Warm air leaves a patrol robot through an 80 mm fan behind its rear plate, and this part keeps rain, spray and fingers out of the opening. The fan's centre is the datum. The plate has a 76 mm hole there, and four M4 screws on a 71.5 mm square come through from inside and stand 7 mm proud. A round filter mat, 87 mm across and 3 mm thick, has to be held against the plate round the hole. The lid's edge lies 54 mm above the datum, switches begin 62 mm to one side, and nothing may stand out more than 28 mm, where the tyres end. It lives outdoors, and 30 are needed a year.

One piece has to be hood, finger guard, filter holder and screw boss at once. At 30 a year a mould is out of the question, so it is printed in PA12 with 2 mm walls and dyed black.

The hood is 100 mm wide and 24 mm deep, and closed on top and sides. It opens only downward, 90 mm below the fan's centre. Spray would have to climb 52 mm inside to reach the hole.

A 4 mm base carries the guard: nine slots 6 mm wide, with 2 mm bars between. A recess 2 mm deep in its back squeezes the mat's rim by 1 mm against the plate. It also thins the base there to 2 mm, and that is too weak for the bars: the longest are 70 mm long, a finger can reach them from below, and at 48 MPa one of 2 x 2 mm breaks under 48 x 8 x 1.33 / 70 = 7 N at its middle. So the bars are 6 mm deep, growing outward into the hood, which raises this to 48 x 4 x 12 / 70 = 33 N even if the 2 mm rim lets their ends turn, and a 2 mm crossbar at mid-height ties them, so that a finger can't spread them.

Four bosses, 10 mm across, take heat-set M4 inserts 6 mm long, so the fan's own screws hold the hood too and none can be undone from outside.

The crossbar leaves the air from the fan's upper half a gap of 14 mm. The narrowest passage for all the air, 96 x 18 mm less the ends of four bars and the two lower bosses, is well under the fan's opening. The airflow it leaves is to be tested.

The model, in FreeCAD:

```python
"""Fan hood."""

import math
import FreeCAD as App
import Part
from FreeCAD import Vector

INSERT, PRINT_WALL = {3: (4, 4), 4: (5, 6)}, 2  # heat-set inserts: hole, length
FAN_HOLES = 71.5
FAN_BORE = 76
HOOD_WIDTH, HOOD_DEPTH, HOOD_TOP, HOOD_LOW, HOOD_BASE = 100, 24, 48, -90, 4  # over the fan, open downward
MAT_SEAT = 2
FAN_MAT = 87
GUARD_BAR = (2, 6)  # width, and depth outward from the mat


def corners_of(length, width):
    return [(x * length / 2, y * width / 2) for x in (-1, 1) for y in (-1, 1)]


FAN_SCREWS = corners_of(FAN_HOLES, FAN_HOLES)


def centred_box(length, width, height, x=0):
    """Centred on (x, 0), standing on z = 0."""
    return Part.makeBox(length, width, height, Vector(x - length / 2, -width / 2, 0))


def hood_section(inset):
    """Seen from the side: up, and out from the rear plate."""
    top, depth = HOOD_TOP - inset, HOOD_DEPTH - inset
    x = inset - HOOD_WIDTH / 2
    points = [(HOOD_LOW, 0), (top, 0), (top, depth - 10), (top - 10, depth), (HOOD_LOW, depth), (HOOD_LOW, 0)]
    return Part.Face(Part.makePolygon([Vector(x, y, z) for y, z in points]))


hood = hood_section(0).extrude(Vector(HOOD_WIDTH, 0, 0))
hood = hood.cut(hood_section(PRINT_WALL).extrude(Vector(HOOD_WIDTH - 2 * PRINT_WALL, 0, 0)))

guard = centred_box(HOOD_WIDTH, 2 * HOOD_TOP, HOOD_BASE)
for k in range(-4, 5):
    slot = 2 * math.sqrt((FAN_BORE / 2) ** 2 - (8 * k) ** 2) - 4
    guard = guard.cut(centred_box(6, slot, HOOD_BASE, 8 * k))
hood = hood.fuse(guard).removeSplitter()

bars = []  # their ends stand on the rim
for k in range(-4, 4):
    length = 2 * math.sqrt((FAN_BORE / 2 + 2) ** 2 - (8 * k + 4) ** 2)
    bars.append(centred_box(GUARD_BAR[0], length, MAT_SEAT + GUARD_BAR[1], 8 * k + 4))
crossbar = centred_box(FAN_BORE + 4, GUARD_BAR[0], MAT_SEAT + GUARD_BAR[1])
hood = hood.fuse(crossbar.multiFuse(bars).removeSplitter()).removeSplitter()

for x, y in FAN_SCREWS:
    hood = hood.fuse(Part.makeCylinder(INSERT[4][0], 10, Vector(x, y, 0))).removeSplitter()
    hood = hood.cut(Part.makeCylinder(INSERT[4][0] / 2, 10, Vector(x, y, 0)))
hood = hood.cut(Part.makeCylinder((FAN_MAT + 0.5) / 2, MAT_SEAT))

result = hood.removeSplitter()
Part.show(result)
```
